This plate closes the upper front of a survey vehicle's nose, and lifts off for access. Datum: the nose's cross axis, 425 mm behind the tip; x to port; angles upward from straight ahead.

- Outside: radius 425 from 0° to 70°, then a flat brow rising aft at 20°.
- The lower shell ends at 0°. Side plates lean in at 15° from x = ±1,000, 830 behind the tip. Shoulder plates close the brow's sides; their outer faces fall outward at 15° from x = ±300, 600 above the axis.
- A top panel, 12 thick and flush with the brow, starts 546 behind the tip at its outer face, within x = ±458.
- Ribs: M6 threads at x = ±290, 12° and 60°.
- Seam bands: 5 mm rivets at 3°, x = −735, −595, −455, −315, −65, 95, 255, 415, 575, 735.
- Sonar, 120 across: x = −175, aimed 4° down.
- On the brow's centreline: a 235 mm transceiver 80 up the flat, an M8 aerial at 240.
- Stream pressure 8.2 kPa. One a year.

Every surface here is flat or singly curved, so one 3 mm sheet of 5052-H32 makes it: laser-cut, then rolled to 422 inside over 70°, running on into the flat brow. Its lower edge is free, so near the seam it is no arch, but bends between the ribs, 580 apart. Reckoned roughly as a flat strip held at both, it sees 0.0082 × 580² / 12 = 230 N·mm per mm of width from the stream, or 6 × 230 / 3² = 153 MPa, under the sheet's yield of about 190; its curve lowers that. But this holds only above the sonar's slot, which cuts the strip at the seam. Port of the slot the edge reaches 397 from its rib to a free end, and as a flat strip would see 0.0082 × 397² / 2 = 646 N·mm per mm, or 431 MPa, far over yield. The curve and the sheet above help, but no sum here shows that they help enough. So the nose must get a bar, 12 × 40 on edge, welded between the ribs behind the sheet at 16°, just above the slot. The sheet then overhangs it by only 119, and sees 0.0082 × 119² / 2 = 58 N·mm per mm there, or 39 MPa. 3 mm is there for this as well as for handling and welding.

The side edges are trimmed to the side plates' inner faces, so the open corners can be welded. The lower edge stops 0.1° short of the shell, a gap of 0.7 mm, which the riveted bands cover to both sides of the sonar.

The brow has a bay 920 wide for the top panel, starting 545 behind the tip, or 544 at the outer face, which leaves joints of 2 mm in front and at the sides.

The sonar looks out across the seam, so its opening is a slot 136 wide, open at the lower edge, with 8 mm on each side of the head. The transceiver's hole is 241. Screw holes are 6.6 for the ribs and 9 for the aerial.

The model, in FreeCAD:

```python
"""Nose cover. y runs aft from the tip, and z up from a base line 740 below the nose's cross axis."""

import math
import FreeCAD as App
import Part
from FreeCAD import Vector


def sin(angle):
    return math.sin(math.radians(angle))


def cos(angle):
    return math.cos(math.radians(angle))


HALF = 1000
KEEL_Z, DECK_Z = 140, 1340
MID = (KEEL_Z + DECK_Z) / 2
FLAT, CAMBER = 300, 15  # half the width of deck and keel; slope of shoulders and bilges
NOSE_R, NOSE_SLOPE, CHEEK_Y, CHEEK_ANGLE = 425, 20, 830, 15
TONGUE_X, TONGUE_Y = 460, 545  # the top panel's bay: half its width, and its start behind the tip at the sheet's inner face
SHEET = 3
NOSE_RIB_X = 290
CLEAR = {4: 4.5, 5: 5.5, 6: 6.6, 8: 9, 10: 11, 12: 13.5, 16: 17.5, 20: 22}
COVER_GAP = 0.1
BAND_RIVET = -3
BANDS = {"Port band": (-95, 765, 160), "Starboard band": (-765, -255, 140)}  # from, to, pitch of the rivets
SONAR_X = -175
SONAR_SLOT = 136
SONAR_ANGLES = (-4, 12)
ARRAY_D = 235
ARRAY_AT, WHIP_AT = 80, 240  # up the brow from the end of the rounding
COVER_SCREWS = (-12, -60)


def plane(origin, normal):
    """A placement whose z axis is the plane's normal."""
    return App.Placement(origin, App.Rotation(Vector(0, 0, 1), normal))


def normal(place):
    return place.Rotation.multVec(Vector(0, 0, 1))


def station(y):
    return plane(Vector(0, y, 0), Vector(0, -1, 0))


def buttock(x):
    return plane(Vector(x, 0, 0), Vector(1, 0, 0))


def level(z):
    return plane(Vector(0, 0, z), Vector(0, 0, 1))


def on_nose(x, angle, radius=NOSE_R):
    """The plane that touches the nose's rounding; the angle counts downward from straight ahead."""
    out = Vector(0, -cos(angle), -sin(angle))
    return App.Placement(Vector(x, NOSE_R, MID) + out * radius, App.Rotation(Vector(1, 0, 0), 90 + angle))


SHOULDER = plane(Vector(FLAT, 0, DECK_Z), Vector(sin(CAMBER), 0, cos(CAMBER)))
ROUNDING = 90 - NOSE_SLOPE
BROW = on_nose(0, -ROUNDING)
CHEEK = plane(Vector(HALF, CHEEK_Y, 0), Vector(cos(CHEEK_ANGLE), -sin(CHEEK_ANGLE), 0))


def corner(a, b, c):
    """The point that three planes share."""
    (p, u), (q, v), (r, w) = [(k.Base.dot(normal(k)), normal(k)) for k in (a, b, c)]
    return (v.cross(w) * p + w.cross(u) * q + u.cross(v) * r) * (1 / u.dot(v.cross(w)))


def at(place, u=0, v=0, w=0):
    return place * App.Placement(Vector(u, v, w), App.Rotation())


def under(place, depth):
    return at(place, w=-depth)


def bored(places, diameter, depth):
    """Cylinders that go down from the given places."""
    holes = []
    for place in places:
        hole = Part.makeCylinder(diameter / 2, depth)
        hole.Placement = under(place, depth)
        holes.append(hole)
    return holes


IN_CHEEK = under(CHEEK, SHEET)
IN_BROW, IN_SHOULDER = under(BROW, SHEET), under(SHOULDER, SHEET)


def rolled(edge, width, height, angle):
    """A rectangle square to the nose's rounding, revolved downward about the nose's axis."""
    x, z = width / 2, height / 2
    points = [at(edge, u, 0, w).Base for u, w in ((-x, -z), (x, -z), (x, z), (-x, z))]
    section = Part.Face(Part.makePolygon(points + points[:1]))
    return section.revolve(Vector(0, NOSE_R, MID), Vector(1, 0, 0), angle)


def rolled_front(a0, a1, half, inner=NOSE_R - SHEET, middle=0):
    """Plating rolled to the nose's radius, between two angles."""
    return rolled(on_nose(middle, a0, inner + SHEET / 2), 2 * half, SHEET, a1 - a0)


def trim_to_cheeks(part, a0, a1):
    sections = []
    for angle in range(a0 - 10, a1 + 11, 10):
        edge = on_nose(0, angle, NOSE_R - SHEET)
        x = corner(IN_CHEEK, station(edge.Base.y), level(0)).x
        points = [at(edge, u, 0, w).Base for u, w in ((x, -10), (HALF + 100, -10), (HALF + 100, 10), (x, 10))]
        sections.append(Part.makePolygon(points + points[:1]))
    beyond = Part.makeLoft(sections, True, False, False, 8)
    return part.cut(beyond).cut(beyond.mirror(Vector(0, 0, 0), Vector(1, 0, 0)))


def nose_slot(part, x, angles, width):
    part = part.cut(rolled(on_nose(x, angles[0]), width, 40, angles[1] - angles[0]))
    return part.cut(bored([at(on_nose(x, a), w=10) for a in angles], width, 40))


def pierce(part, places, size):
    return part.cut(bored([at(place, w=5) for place in places], size, 15))


def square_to(place):
    return plane(place.Base, place.Rotation.multVec(Vector(0, 1, 0)))


COVER_RIB_SCREWS = [on_nose(x, a) for x in (NOSE_RIB_X, -NOSE_RIB_X) for a in COVER_SCREWS]
BAND_RIVETS = [on_nose(x, BAND_RIVET) for x0, x1, pitch in BANDS.values() for x in range(x0 + 30, x1, pitch)]

cover = rolled_front(-ROUNDING, -COVER_GAP, HALF)
cover = trim_to_cheeks(cover, -ROUNDING, 0)

bounds = [square_to(BROW), IN_CHEEK, IN_SHOULDER, buttock(TONGUE_X), station(TONGUE_Y)]
points = [corner(IN_BROW, a, b) for a, b in zip(bounds, bounds[1:])]
points += [Vector(-p.x, p.y, p.z) for p in reversed(points)]
brow = Part.Face(Part.makePolygon(points + points[:1])).extrude(normal(BROW) * SHEET)
cover = cover.fuse(brow).removeSplitter()

cover = nose_slot(cover, SONAR_X, SONAR_ANGLES, SONAR_SLOT)
cover = pierce(cover, [at(BROW, 0, ARRAY_AT)], ARRAY_D + 6)
cover = pierce(cover, [at(BROW, 0, WHIP_AT)], CLEAR[8])
cover = pierce(cover, COVER_RIB_SCREWS, CLEAR[6])
cover = pierce(cover, BAND_RIVETS, 5.1)

result = cover.removeSplitter()
Part.show(result)
```
